When a robot with a wide tray gripper is set up, the fitter drives it to marks on each table and stores the positions. He needs a fixed tip, well clear of the tray, to bring to the mark.

- It is held in the end of an aluminium beam: a reamed hole 12.7 mm across and 20 mm deep, level when the tray is level.
- The tip must stand at least 230 mm beyond the beam's end, so that it can be seen past the tray's stop.
- It stays on in service and will be knocked. A push of 50 N at the tip may not bend it for good, or move it by more than 2 mm.
- Indoor air; it is touched by hand, and paint would chip.
- Up to 500 a year.

A plain round bar fills the hole and needs no other shape. It is 280 mm long: 20 mm sit in the beam and 260 mm stand out.

At 12.7 mm diameter, 50 N at the tip give 50 × 260 / 201 = 65 MPa at the beam, well below the yield of stainless steel 304. The tip moves by 50 × 260³ / (3 × 193,000 × 1,277) = 1.2 mm and springs back.

The steel needs no paint, so there is nothing to chip. The bar is bought bright, already at its diameter, and only sawn to length and deburred at both ends, since a saw's burr would cut a hand and catch in the hole; a retaining compound holds it in the reamed hole. The end is left square, and the fitter sets its edge or centre on the mark.

The part in CadQuery (millimetres):

```python
"""Pointer, drawn upright: z = 0 is the end that sits in the beam, and the tip is at the top."""

import cadquery as cq

POINTER_D = 12.7
POINTER_L = 280


result = cq.Workplane("XY").circle(POINTER_D / 2).extrude(POINTER_L)
```
